Small linear actuators open the release hooks under an underwater vehicle. This part holds an actuator's fixed end. Datum: the actuator's rear pin.

- The actuator's eye is 10 mm thick and 20 mm across, on a 10 mm pin 70 mm long under its head, which also needs a washer and a split pin. The body, 34 mm thick, begins 36 mm from the pin.
- It pushes and pulls with 1,200 N and swings through about 6 degrees. With the hook shut it slopes down from its pin, by 11.5 degrees at one hook and by 36.5 at the other.
- Seat: a flat beam 60 mm wide, 15 mm above the pin. Its M6 threads are 23 mm to each side of the centre, 13 mm from the pin on the actuator's side and 44 mm on the other. They are 15 mm deep, for screws of 45 mm that enter them by 13 mm.
- A round load hangs 52 mm below the pin and must stay clear.
- Sea water, with no regular greasing. 50 a year.

I make this a plain fork, milled from 316 bar, since a steel pin works in it in sea water without grease. It is 72 × 60 mm, which covers the beam's width and all four threads.

Its height follows from the screws: 45 mm less 13 mm in the thread leaves 32 mm, and the screws end 2 mm short of the threads' bottom. The block ends 17 mm below the pin, far above the load even with the screw heads.

A 10.5 mm slot, open towards the actuator, takes the 10 mm eye. It runs 19 mm past the pin, so the eye swings with at least 5 mm to spare behind it, and it is cut through the full height, which lets the actuator slope down and which one cutter does from above. The pin's hole is 10.1 mm, drilled through both cheeks at once.

Stress is low. The pin sees 1,200 / (2 × 78.5) = 8 MPa. The steeper actuator pulls the block along the beam with 965 N, 15 mm below the seat, and down with 714 N, 13 mm from the near pair of screws. That loads the far pair, 57 mm away from the near one, with (965 × 15 + 714 × 13) / 57, roughly 420 N.

The part in CadQuery (millimetres):

```python
"""Anchor block."""

import cadquery as cq

SIDE = "XZ"  # x away from the actuator, y up, z along the pin
CLEAR = {3: 3.4, 4: 4.5, 5: 5.5, 6: 6.6, 8: 9, 10: 11, 12: 13.5}  # ISO 273 medium
BEAM_W = 60
BEAM_LOW = -289
PIVOT_Z = -304
BLOCK_FROM = -20
BLOCK_TO = 52
BLOCK_LOW = -17
BLOCK_SLOT = 10.5
BLOCK_FORK = 14
BLOCK_TOP = BEAM_LOW - PIVOT_Z
BLOCK_SCREWS = [(x, y) for x in (-13, 44) for y in (-23, 23)]
PIVOT_D = 10
PIN_PLAY = 0.1


def make_anchor_block():
    base = cq.Workplane("XY").workplane(offset=BLOCK_LOW)
    block = (
        base.moveTo((BLOCK_FROM + BLOCK_TO) / 2, 0)
        .rect(BLOCK_TO - BLOCK_FROM, BEAM_W)
        .pushPoints(BLOCK_SCREWS)
        .circle(CLEAR[6] / 2)
        .extrude(BLOCK_TOP - BLOCK_LOW)
    )
    slot = (
        cq.Workplane("XY")
        .workplane(offset=BLOCK_LOW)
        .moveTo(BLOCK_FORK - 25, 0)
        .slot2D(50 + BLOCK_SLOT, BLOCK_SLOT)
        .extrude(BLOCK_TOP - BLOCK_LOW)
    )
    pin = cq.Workplane(SIDE).circle((PIVOT_D + PIN_PLAY) / 2).extrude(BEAM_W, both=True)
    return block.cut(slot).cut(pin)


result = make_anchor_block()
```
